An angle encoder's circuit board needs a firm, centred support on the end of a bearing housing. Take the housing's flange as z = 0, with z outward.

The housing is stainless 420. It has a round pilot, 66.96 mm across and 2 high, and four M3 threads on an 84 mm circle at 0, 90, 180 and 270°. Midway between them, on the same circle, the heads of the housing's own M4 screws, 7 mm across, stand up to z = 4. On the pilot a bearing retainer, 66 mm across, stands up to z = 5. A hub, 31 mm across, turns in the middle.

The board's back must lie at z = 8. The board is 92 mm outside with a 50 mm hole, and its screw holes match the threads. A plug sits on its back at 285°, from radius 34 outward, and needs from 4 mm clockwise to 13 mm anticlockwise of that line.

The board reads to fractions of a micrometre, so it must not shift between 0 and 40 °C. There is no other load. 500 a year.

Centring and stability matter here, not strength. The carrier is milled from stainless 420, the housing's own steel. Aluminium would grow about 0.011 mm more at the screws over 20 °C, and could creep under them.

The height is already spent: the retainer reaches z = 5 and the board lies at 8. A ring 2.5 mm thick fits between them with 0.5 mm to spare. It is 90 mm outside and 52 inside, so it backs nearly the whole board, which is centred on the ring's bore and then bonded to it.

Four feet, each 8 mm wide, carry the ring down to the flange. Their inner ends lie on a 67 mm circle and fit round the pilot with 0.04 mm of play, so the pilot centres the board and the screws only hold it. The screws pass through 3.4 mm holes in the feet.

A 17 mm opening at 285° cuts the ring from radius 34 out through its rim, to clear the plug.

The model, in CadQuery:

```python
"""Tilt head carrier. z = 0 is its top, where the board lies; the housing's flange is at z = -8."""

import cadquery as cq

CLEAR = {2: 2.2, 2.5: 2.7, 3: 3.4, 4: 4.5, 5: 5.5, 6: 6.6}
ENCODER_SCREW_R = 42
ENCODER_PLUG_TURN = 285
ENCODER_PLUG_ROOM = (34, -4, 13)
TILT_POST = 8
READ_RING = (90, 52, 2.5)
READ_RING_PILOT = (67, 2)
READ_RING_FOOT = 8

height = TILT_POST

(outside, bore, thickness), (root, *along) = READ_RING, ENCODER_PLUG_ROOM

feet = (
    cq.Workplane("XY")
    .circle(outside / 2)
    .circle(READ_RING_PILOT[0] / 2)
    .extrude(-height)
    .rarray(outside + READ_RING_FOOT, outside + READ_RING_FOOT, 2, 2)
    .rect(outside, outside)
    .cutBlind(-height)
)

plug = (
    cq.Workplane("XY")
    .center(outside / 2, sum(along) / 2)
    .rect(2 * (outside / 2 - root), along[1] - along[0])
    .extrude(-thickness)
    .edges("|Z")
    .fillet(2.5)
    .rotate((0, 0, 0), (0, 0, 1), ENCODER_PLUG_TURN)
)

carrier = (
    cq.Workplane("XY")
    .circle(outside / 2)
    .circle(bore / 2)
    .extrude(-thickness)
    .union(feet)
    .polarArray(ENCODER_SCREW_R, 0, 360, 4)
    .circle(CLEAR[3] / 2)
    .cutBlind(-height)
    .cut(plug)
)

result = carrier
```
